Which way a surveying telescope can shift along its tilt axis is decided by one ball bearing, and this part keeps that bearing's outer ring in the frame. The ring's flange, 45 mm across, lies in a counterbore and stands 0.04 mm proud of the frame; its flat face begins at 36.8 mm diameter, and inside that are the seal and the turning inner ring, which must stay free. Three M2.5 threads lie on a 50 mm circle, 120° apart; a 36 mm hub turns through the middle, and a gear wheel turns 4 mm over the bearing's face. A 1.5 kg telescope jolted at 3 g pushes with 45 N along the axis, inside a closed housing, in 1,500 instruments a year.

The part must press on the flange, clear everything that turns and stay well under the gear wheel. A flat ring does all three, and laser cutting from 2 mm stainless sheet needs no tooling.

Its 38 mm hole leaves 1 mm all round the hub and stays off the seal, yet covers 3.5 mm of the flange's width. The outside is 59 mm, which leaves 3.15 mm of metal beyond the screw holes.

The flange stands 0.04 mm proud, so the ring meets it before it meets the frame. Tightening the screws bends the ring by that much, and the bearing is clamped with no shim. The 45 N jolt is then only 15 N a screw.

Ordinary pan heads are 2.1 mm high and would touch the gear, which leaves only 2 mm. The three 2.7 mm holes are therefore countersunk to 5.6 mm, in a jig after cutting, and the heads end flush.

The part in build123d (millimetres):

```python
"""Bearing retainer."""

import math
from collections import namedtuple
from build123d import *

RETAINER_R = 25
RETAINER_T = 2
THIRDS = (30, 150, 270)
Z = Vector(0, 0, 1)
SUB = Mode.SUBTRACT
COARSE = {2: 0.4, 2.5: 0.45, 3: 0.5, 4: 0.7, 5: 0.8}


def polar(r, angle, *z):
    return (r * math.cos(math.radians(angle)), r * math.sin(math.radians(angle)), *z)


def outline(points, radius=0, inset=0):
    """A closed line through corners (u, v) or (u, v, radius), moved inward by inset."""
    if sum(a[0] * b[1] - a[1] * b[0] for a, b in zip(points, points[1:] + points[:1])) < 0:
        points = points[::-1]
    corners = []
    for before, p, after in zip(points[-1:] + points, points, points[1:] + points[:1]):
        at = Vector(p[:2])
        a, b = (at - Vector(before[:2])).normalized(), (Vector(after[:2]) - at).normalized()
        turn = math.atan2(a.cross(b).Z, a.dot(b))
        inward = Z.cross(a + b).normalized()
        at += inward * (inset / math.cos(turn / 2))
        r = p[2] if len(p) > 2 else radius
        r = r and max(r - math.copysign(1, turn) * inset, 0.3)
        leg = r * abs(math.tan(turn / 2))
        corners.append((at - a * leg, at + inward * math.copysign(r / math.cos(turn / 2) - r, turn), at + b * leg, r))
    edges = []
    for (start, middle, end, r), following in zip(corners, corners[1:] + corners[:1]):
        edges += [Edge.make_three_point_arc(start, middle, end)] if r else []
        edges += [Edge.make_line(end, following[0])] if (following[0] - end).length > 1e-6 else []
    return Wire(edges)


def spun(profile, at=(0, 0, 0), way=Z):
    """A body of revolution from (radius, height) points."""
    section = Plane.XZ * Face(outline(profile))
    return Plane(at, z_dir=way) * Solid.revolve(section, 360, Axis.Z)


class Hole(namedtuple("Hole", "kind at way d depth through sink pitch", defaults=(False, 0, 0))):
    """A machined hole: drill, tap, ream, bore or flat (a counterbore), from at along way."""

    @property
    def lead(self):
        return self.pitch or COARSE[self.d]

    @property
    def core(self):
        return round((self.d - (self.lead if self.kind == "tap" else 0.2)) * 20) / 20 if self.kind in ("tap", "ream") else self.d

    @property
    def drilled(self):
        return self.depth + (0 if self.through else 3 * self.lead if self.kind == "tap" else 0.6 * (self.kind == "ream"))

    def solid(self):
        r, core, mouth = self.d / 2, self.core / 2, max(self.sink, self.d) / 2
        side = [(mouth, -0.6), (mouth, 0), (r, mouth - r)] if self.sink else [(r, -0.6)]
        if self.through or self.kind in ("bore", "flat"):
            return spun([(0, -0.6), *side, (r, self.depth), (0, self.depth)], self.at, self.way)
        step = [(r, self.depth), (core, self.depth)] if core < r else []
        return spun([(0, -0.6), *side, *step, (core, self.drilled), (0, self.drilled + core * math.tan(math.radians(20)))], self.at, self.way)


def drill(holes):
    add([hole.solid() for hole in holes], mode=SUB)


def round_plate(inside, outside, thickness, radius, angles, d):
    with BuildSketch() as blank:
        Circle(outside / 2)
        Circle(inside / 2, mode=SUB)
        with Locations(*[polar(radius, a) for a in angles]):
            Circle(d / 2, mode=SUB)
    return blank.sketch


RETAINER_HOLES = [Hole("drill", polar(RETAINER_R, a, RETAINER_T), -Z, 2.7, RETAINER_T, True, 5.6) for a in THIRDS]

with BuildPart() as retainer:
    extrude(round_plate(38, 59, RETAINER_T, RETAINER_R, THIRDS, 2.7), RETAINER_T)
    drill(RETAINER_HOLES)

result = retainer.part
```
